Carries one front motor of a quadcopter; one arm per side, mirrored, so 4,000 a year.
- Datum: body centre, x right, y to the tail. Motor axis at (150.5, -31).
- Motor: 34 mm across, M3 on a 16 or 19 mm circle, 7 mm shaft clip below. Thrust is 25 N upward.
- The root is clamped between flat plates 6 mm apart, whose edge is near x = 21.5.
- M3 clamp screws at (10, -10), (15.25, -15.25) and (15.25, -29). The arm must come out with the first two still in place.
- A keying piece fills bands along both axes: half width 5 mm at 8 mm from centre, flaring 18.5° a side. The band along -y ends at y = -14.5. The opposite arm begins at x = 0.
- A cable tie passes at (8.5, -20.5).
- It must insulate, weigh under 30 g and be cheap to replace.

Thrust bends the arm most at the plates' edge: 25 N x 129 mm = 3.2 N m. At 6 mm thick and 19 mm wide that is 3,200 / (19 x 6² / 6) = 28 MPa, safe for phenolic laminate, which also insulates and is cheap. The arm tapers to about 11.5 mm at the neck, where the moment is small. It is soft: with this taper and a modulus of 7 GPa, the motor rises about 8.5 mm at full thrust.

It is routed from sheet with the grain lengthwise. Nothing marks top or bottom, so one outline turned over serves both sides.

The root is a wedge between the keyed bands. A 3.2 mm slot, open toward the centre, takes the two inner screws, so the arm slides out diagonally once the third screw is removed, the other two are slackened and the cable tie is cut. A toe runs on to the centre line, in front of the keying piece.

At the motor, four radial slots 3.4 mm wide cover both bolt circles round a 7.8 mm hole. Two prongs reach about 18 mm from the axis, just past the motor's 17 mm radius, to take knocks.

The model, in FreeCAD:

```python
"""Front arm. The origin lies on the motor's axis, at the arm's underside, and x runs along the arm;
in the brief's axes the arm is turned by FRONT_ANGLE about the motor's axis."""

import FreeCAD as App
import Part
from FreeCAD import Vector
from math import cos, radians, sin, tan

ARM_T = 6
M3_CLEAR = 3.2
STACK_LARGE = 30.5
POST_X = 15.25
MIDDLE_POST_Y = 29
FRONT_MOTOR, FRONT_ANGLE = (150.5, -31), -5
SHAFT_HOLE = 7.8
BOLT_CIRCLES, BOLT_SLOT_W = (16, 19), 3.4  # M3 slots for the 16 x 16 and 19 x 19 motor patterns
PRONG_ANGLE, PRONG_W, PRONG_REACH, PRONG_DOME, PRONG_R, FORK_R = 45, 8.2, 18.5, 0.9, 2.4, 8
BAY, SHOULDER = (-1.1, 4.7, 5), (-6.3, 14.5, 2)  # corners on the pad: along, across, radius
FRONT_NECKS = [(-18, 5.4), (-18, -5.4)]
NECK_R = 26
FRONT_HEEL = 23.5
FRONT_THROAT = (19.4, -29.3)
ROOT_R, THROAT_R = 1.6, 3
KEY_HUB, KEY_NECK, KEY_FLARE, KEY_PLAY = 8, 5, 18.5, 0.1
KEY_SPOKE = 14.5
TINE_END, TINE_R = 10.5, 0.8  # the root is forked round the two inner screws
LUG = 4.2  # laminate in front of the third clamp screw, from its axis
BUTT_Y, BUTT_ANGLE = -21.5, 35  # the front roots meet on the centre line, and part again in a V
TIE_X, TIE_Y, TIE_D = 8.5, -20.5, 3.2  # cable tie passages
NARROW = 29.5
FLARE_END = 44.5
FLARE_ANGLE = 15
SMALL_R = 2
TIP_R = 1


def pair(x, y):
    return [(x, y), (-x, y)]


FRONT_POSTS = pair(POST_X, -MIDDLE_POST_Y)


def slope(angle):
    return tan(radians(angle))


def turned(corners, angle, about=(0, 0)):
    """Corners (x, y, ...) measured from the point about, and turned by angle."""
    c, s = cos(radians(angle)), sin(radians(angle))
    moved = [(x - about[0], y - about[1], *rest) for x, y, *rest in corners]
    return [(x * c - y * s, x * s + y * c, *rest) for x, y, *rest in moved]


def flipped(corners):
    """The same corners on the other side of the x axis, in running order."""
    return [(x, -y, r) for x, y, r in reversed(corners)]


def outline(corners):
    """A face through corners (x, y, radius)."""
    points = [Vector(x, y, 0) for x, y, r in corners]
    arcs = []
    for i, (x, y, r) in enumerate(corners):
        point = points[i]
        back = (points[i - 1] - point).normalize()
        ahead = (points[(i + 1) % len(points)] - point).normalize()
        half = back.getAngle(ahead) / 2
        inward = (back + ahead).normalize()
        start = point + back * (r / tan(half))
        middle = point + inward * (r / sin(half) - r)
        end = point + ahead * (r / tan(half))
        arcs.append((start, middle, end))
    edges = []
    for i, (start, middle, end) in enumerate(arcs):
        edges.append(Part.Arc(start, middle, end).toShape())
        edges.append(Part.LineSegment(end, arcs[(i + 1) % len(arcs)][0]).toShape())
    return Part.Face(Part.Wire(edges))


def slot(start, end, width):
    """A cutter for a slot between two end centres (x, y)."""
    a, b = Vector(*start, 0), Vector(*end, 0)
    along = (b - a).normalize() * (width / 2)
    across = Vector(-along.y, along.x, 0)
    wire = Part.Wire([
        Part.LineSegment(a - across, b - across).toShape(),
        Part.Arc(b - across, b + along, b + across).toShape(),
        Part.LineSegment(b + across, a + across).toShape(),
        Part.Arc(a + across, a - along, a - across).toShape(),
    ])
    return Part.Face(wire).extrude(Vector(0, 0, ARM_T))


def body_edge(y):
    """Half the body's width on its flare."""
    return NARROW / 2 + (FLARE_END - abs(y)) * slope(FLARE_ANGLE)


def flank(along):
    """Half the width of the gap between two arm roots."""
    return KEY_NECK + (along - KEY_HUB) * slope(KEY_FLARE)


def arm(motor, angle, twist, necks, root, holes):
    """A right-hand arm along -x from its motor's axis; turned over, it is the left-hand one.
    Its root is forked: with the third clamp screw out and the two inner ones slack, it slides off them and they stay in place."""
    half_w, corner = PRONG_W / 2, PRONG_REACH - PRONG_DOME
    prong = turned([(corner, -half_w, PRONG_R), (PRONG_REACH, 0, PRONG_W), (corner, half_w, PRONG_R)], PRONG_ANGLE)
    cheek = prong + [BAY, SHOULDER]
    pad = [(*necks[1], NECK_R), *flipped(cheek), (half_w / sin(radians(PRONG_ANGLE)), 0, FORK_R), *cheek, (*necks[0], NECK_R)]
    way = 1 if motor[1] > 0 else -1
    diagonal = [(at, way * at) for at in (0, (TINE_END + flank(TINE_END)) / 2, STACK_LARGE / 2)]
    centre, mouth, stud = turned(diagonal, -angle, motor)

    blank = outline(turned(pad, twist) + turned(root, -angle, motor)).extrude(Vector(0, 0, ARM_T))
    part = blank.cut(slot(centre, stud, M3_CLEAR))
    mouth_middle = Vector(*mouth, ARM_T / 2)
    upright = [e for e in part.Edges if abs(e.CenterOfMass.z - ARM_T / 2) < 0.01]
    upright.sort(key=lambda e: (e.CenterOfMass - mouth_middle).Length)
    part = part.makeFillet(TINE_R, upright[:2])

    cutters = [Part.makeCylinder(SHAFT_HOLE / 2, ARM_T)]
    for i in range(4):
        ends = turned([(d / 2, 0) for d in BOLT_CIRCLES], PRONG_ANGLE + twist + 90 * i)
        cutters.append(slot(*ends, BOLT_SLOT_W))
    for x, y, d in turned(holes, -angle, motor):
        cutters.append(Part.makeCylinder(d / 2, ARM_T, Vector(x, y, 0)))
    return part.cut(cutters)


WEDGE = [(flank(TINE_END), TINE_END, TINE_R), (TINE_END, flank(TINE_END), TINE_R)]

lug_y, spoke, butt = -MIDDLE_POST_Y - LUG, KEY_SPOKE + KEY_PLAY, KEY_PLAY / 2
toe = [(flank(spoke), -spoke, ROOT_R), (butt, -spoke, TIP_R), (butt, BUTT_Y, TIP_R)]  # reaches the centre line, 15 inside the outer screws
lug = [((BUTT_Y - lug_y) * slope(BUTT_ANGLE), lug_y, SMALL_R), (body_edge(lug_y), lug_y, SMALL_R), (*FRONT_THROAT, THROAT_R)]
root = [(FRONT_HEEL, -flank(FRONT_HEEL), ROOT_R), *flipped(WEDGE), *toe, *lug]

result = arm(FRONT_MOTOR, FRONT_ANGLE, 0, FRONT_NECKS, root, [(*FRONT_POSTS[0], M3_CLEAR), (TIE_X, TIE_Y, TIE_D)])
Part.show(result)
```
